We need the rear wall of a welded clamp box, 25 a year. It also has to hold eight upright plates in place while they are welded. Measure x from the box's middle and z upward; the top plate's underside is at z 450 and the uprights start at z 80.

Each upright has two tabs, 30 mm high and 6 mm long, pointing at this wall:
- two 15 mm plates at x ±30, tabs at z 130 and 400
- four 20 mm plates at x ±243 and ±327, tabs at z 305 and 410
- two 8 mm end plates at x ±394, tabs at z 130 and 400

Two blocks inside hang on M8 screws put in from outside, at (0, 265), (0, 335) and (±11, 168.5). Nothing may stand out behind the wall. Jaws swing out through it at x ±256 to ±314, up to z 115, and mechanics want to see their linkage up to z 240. Outdoor use.

This wall is mostly a welding jig that stays in the product, so accurate slots matter more than strength. I laser-cut it from 6 mm S355, which welds well and matches the tab length: the tabs end flush with the outside.

Each slot is 0.2 mm larger than the largest tab it must take, both ways, enough to slip together and still set the plate. The nominal thickness is no guide to that: hot-rolled 20 mm plate may come up to about 1 mm over nominal, and then won't enter a 20.2 mm slot. So I have this wall cut last in each batch, after the uprights: measure their finished tabs, and enter the thickest of each kind as CROSS_T, BULKHEAD_T and END_T in the program, and the highest of all as TAB_W. Until then the program holds the nominal sizes. At the 20 mm plates the extra width goes on the side away from the jaws, because each pair must stay 64 mm apart for the jaws between them; at the end plates it goes inward, so that their outsides stay at x ±398.

The wall runs on to x ±406, 8 mm past the end plates and 6 mm past the top plate. If it ended flush with the end plates, their slots would be open at the edge and wouldn't stop these plates from moving outward during welding. Now 7.9 mm of steel closes each slot, and the ledge gives room for a fillet weld along the outside of the end plate.

Two windows, 105 mm wide from x 235 to 340, run from the lower edge up to z 255. They clear the swinging jaws and show the linkage. Their upper corners have a 10 mm radius.

The four screw holes are 9 mm, countersunk to 17.9 mm from outside, so the M8 heads lie flush. Paint follows welding.

CAD program (CadQuery, mm):

```python
"""Rear plate, drawn flat: x is the box's x, y is the height z of the box, and z runs inward from the outside face."""

import cadquery as cq

M8_CLEAR = 9
TOP_Z = 460
TOP_T = 10
UNDER_Z, SKIRT_Z = TOP_Z - TOP_T, 80
SIDE_T = 6
SIDE_X, EDGE_X = 398, 406  # the end plates' outsides; this plate runs on past them, to close their slots
END_T = 8  # before this plate is cut, enter the thickest measured tab of each kind here, in BULKHEAD_T and in CROSS_T, and the highest of all in TAB_W
TAB_W, TAB_PLAY, CROSS_TABS, WALL_TABS = 30, 0.2, (305, 410), (130, 400)  # tabs set the plates in slots of the rear plate for welding
WINDOW_X, WINDOW_W, WINDOW_Z = 287.5, 105, 255
MID_SCREW_X = 30
BULKHEAD_T = 15
STATION_X, CROSS_T, CROSS_GAP = 285, 20, 64
VALVE_Z = 250
VALVE_H = 100
GUIDE_H = 25
GUIDE_Z = 156
VALVE_MOUNTS = [(0, VALVE_Z + h) for h in (15, VALVE_H - 15)]
GUIDE_MOUNTS = [(x, GUIDE_Z + GUIDE_H / 2) for x in (-11, 11)]
SIDES = (-1, 1)


def mirrored(half):
    return [*half, *[(-x, y) for x, y in reversed(half)]]


CROSS_X = [s * (STATION_X + way * (CROSS_GAP + CROSS_T) / 2) for s in SIDES for way in SIDES]


def side_outline(top):
    inner, outer = WINDOW_X - WINDOW_W / 2, WINDOW_X + WINDOW_W / 2
    return mirrored([(inner, SKIRT_Z), (inner, WINDOW_Z), (outer, WINDOW_Z), (outer, SKIRT_Z), (EDGE_X, SKIRT_Z), (EDGE_X, top)])


plate = cq.Workplane("XY").polyline(side_outline(UNDER_Z)).close().extrude(SIDE_T)
plate = plate.edges("|Z and (not (<Y or >Y))").fillet(10)  # window tops
plate = plate.edges("|Z and (<Y or >Y)").fillet(5)

for places, thickness, heights in (
    (CROSS_X, CROSS_T, CROSS_TABS),
    ([s * MID_SCREW_X for s in SIDES], BULKHEAD_T, WALL_TABS),
    ([s * (SIDE_X - END_T / 2) for s in SIDES], END_T, WALL_TABS),
):
    slots = (
        cq.Workplane("XY")
        .pushPoints([(x, z) for x in places for z in heights])
        .rect(thickness + TAB_PLAY, TAB_W + TAB_PLAY)
        .extrude(SIDE_T)
    )
    plate = plate.cut(slots)

# countersunk from the outside face, where the local x runs along -x
outside = cq.Workplane(cq.Plane(origin=(0, 0, 0), xDir=(-1, 0, 0), normal=(0, 0, -1)))
result = (
    plate.copyWorkplane(outside)
    .pushPoints([(-x, z) for x, z in VALVE_MOUNTS + GUIDE_MOUNTS])
    .cskHole(M8_CLEAR, 17.92, 90)
)
```
